- Strain relief: a cable bundle is tied to it on either side of a moving robot joint.
- One part for seven places in each robot: 8,400 a year.
- Seat: a flat face with two M3 threads 14 mm apart, for button-head screws with Ø5.7 heads.
- The bundle is 12 to 17 mm thick. In six places it runs parallel to the line through the threads: in four with its middle 21 mm above the seat, and in two with its middle 19.5 mm below it, behind the seat's 6 mm wall, where it is reached through a round Ø110 opening. The edge of this opening comes within 4 mm of the threads' line, on the side of the tie-on face. In the seventh it runs square to the seat, 6.5 mm in front of the tie-on face.
- The tie-on face stands 7 mm from the threads' line. Bundles may lie on either side of it, and toward either end.
- Pull from the bundle: up to 20 N in any direction.
- Inside sealed links; screws are reached from above.
- No sharp edge may touch the cables.

With 8,400 a year of one shape, a flat laser blank with a single bend is cheap and needs no tool of its own. I use 1.52 mm DC01, tumbled so that the edges do not cut the ties or the braid, then zinc plated.

It is an upright T on a foot. The foot is 22 mm wide with two 3.4 mm holes, and the screw heads clear the bend. A 10 mm stem rises from it with a 1 mm inside radius. The cross bar on top is 30 × 7 mm with its middle 21 mm up, so it leaves a free arm of 10 mm on each side of the stem. A tie goes round either arm, with the bundle in front or behind, or round the stem where the bundle runs upright, so one part suits all seven places. In the two places at the opening it is turned over: the foot's upper face lies on the seat, and the stem hangs through, with its bend 0.25 mm clear of the opening's edge.

A 20 N pull at the bar bends the stem's foot with 20 × 19.5 = 390 Nmm. On 10 × 1.52 mm that gives 101 MPa, which soft steel sheet bears.

CAD program (build123d, mm):

```python
"""Cable bracket. A foot, a stem, and a bar to which the harness is tied."""

import math
from build123d import *

CENTRE = ((0, 0),)
THIN_PLATE = 1.52
CLEAR = {3: 3.4, 4: 4.5, 5: 5.5, 6: 6.6, 8: 9, 10: 11}
BRACKET_FOOT, BRACKET_STEM, BRACKET_BAR, BRACKET_H, BRACKET_BEND, BRACKET_BOLTS = (22, 11), 10, (30, 7), 21, 1, (14, 7)
WAYS = {"X": Vector(1, 0, 0), "Y": Vector(0, 1, 0), "Z": Vector(0, 0, 1)}
CUT, KEEP = Mode.SUBTRACT, Mode.INTERSECT


def point(side, at, spot=(0, 0)):
    """A spot is (y, z) across X, (x, z) across Y and (x, y) across Z."""
    u, v = spot
    return Vector({"X": (at, u, v), "Y": (u, at, v), "Z": (u, v, at)}[side[-1]])


def level(axis, at):
    return {"X": Plane.YZ.offset(at), "Y": Plane.XZ.offset(-at), "Z": Plane.XY.offset(at)}[axis[-1]]


def grid(w, h, about=(0, 0)):
    return tuple(dict.fromkeys((about[0] + u * w / 2, about[1] + v * h / 2) for u in (-1, 1) for v in (-1, 1)))


def oblong(u0, u1, v0, v1, r):
    return (u0 + r, v0 + r, r), (u1 - r, v0 + r, r), (u1 - r, v1 - r, r), (u0 + r, v1 - r, r)


def panel(w, h, r, about=(0, 0)):
    return oblong(about[0] - w / 2, about[0] + w / 2, about[1] - h / 2, about[1] + h / 2, r)


def outline(corners, inset=0):
    """The face inside straight lines that touch the round corners (u, v, radius), listed anticlockwise."""
    rounds = [(Vector(u, v), r - inset) for u, v, r in corners]
    pairs = list(zip(rounds, rounds[1:] + rounds[:1]))
    normals = [math.atan2((b - a).Y, (b - a).X) - math.acos((ra - rb) / (b - a).length) for (a, ra), (b, rb) in pairs]

    def on(corner, angle):
        return corner[0] + Vector(math.cos(angle), math.sin(angle)) * corner[1]

    edges = []
    for k, (corner, following) in enumerate(pairs):
        hand = math.copysign(1, corner[1])
        turn = hand * (hand * (normals[k] - normals[k - 1]) % math.tau)
        edges.append(Edge.make_three_point_arc(*(on(corner, normals[k - 1] + turn * f) for f in (0, 0.5, 1))))
        edges.append(Edge.make_line(on(corner, normals[k]), on(following, normals[k])))
    face = Face(Wire(edges))
    return face if face.normal_at().Z > 0 else -face


def pad(axis, start, end, shape, mode=Mode.ADD, taper=0):
    """Extrudes a sketch, or an outline given by its corners, from start to end."""
    face = outline(shape) if isinstance(shape, tuple) else shape
    along = WAYS[axis] * math.copysign(1, end - start)
    faces = [f if f.normal_at().dot(along) > 0 else -f for f in (level(axis, start) * face).faces()]
    return extrude(faces, abs(end - start), taper=taper, mode=mode)


def boss(axis, start, end, d, spots=CENTRE, mode=Mode.ADD, taper=0):
    """Round bosses, or round holes; d holds at the start."""
    length, along = abs(end - start), WAYS[axis] * (end - start)
    planes = [Plane(point(axis, start, spot), z_dir=along) for spot in spots]
    top = d / 2 - length * math.tan(math.radians(taper))
    add([Solid.make_cone(d / 2, top, length, p) if taper else Solid.make_cylinder(d / 2, length, p) for p in planes], mode=mode)


def block(x, y, z, mode=Mode.ADD):
    add(Solid.make_box(*(abs(b - a) for a, b in (x, y, z)), Plane((min(x), min(y), min(z)))), mode=mode)


t, bend = THIN_PLATE, BRACKET_BEND + THIN_PLATE
with BuildPart() as bracket:
    with BuildSketch(Plane.YZ):
        with Locations((bend, bend)):
            Circle(bend)
            Circle(BRACKET_BEND, mode=CUT)
        Rectangle(bend, bend, align=Align.MIN, mode=KEEP)
    extrude(amount=BRACKET_STEM / 2, both=True)
    block((-BRACKET_STEM / 2, BRACKET_STEM / 2), (0, t), (bend, BRACKET_H))
    block((-BRACKET_STEM / 2, BRACKET_STEM / 2), (bend, BRACKET_BOLTS[1]), (0, t))
    pad("Y", 0, t, panel(*BRACKET_BAR, 2, (0, BRACKET_H)))
    pad("Z", 0, t, oblong(-BRACKET_FOOT[0] / 2, BRACKET_FOOT[0] / 2, 3, BRACKET_FOOT[1], 3))
    boss("Z", 0, t, CLEAR[3], grid(BRACKET_BOLTS[0], 0, (0, BRACKET_BOLTS[1])), CUT)

result = bracket.part
```
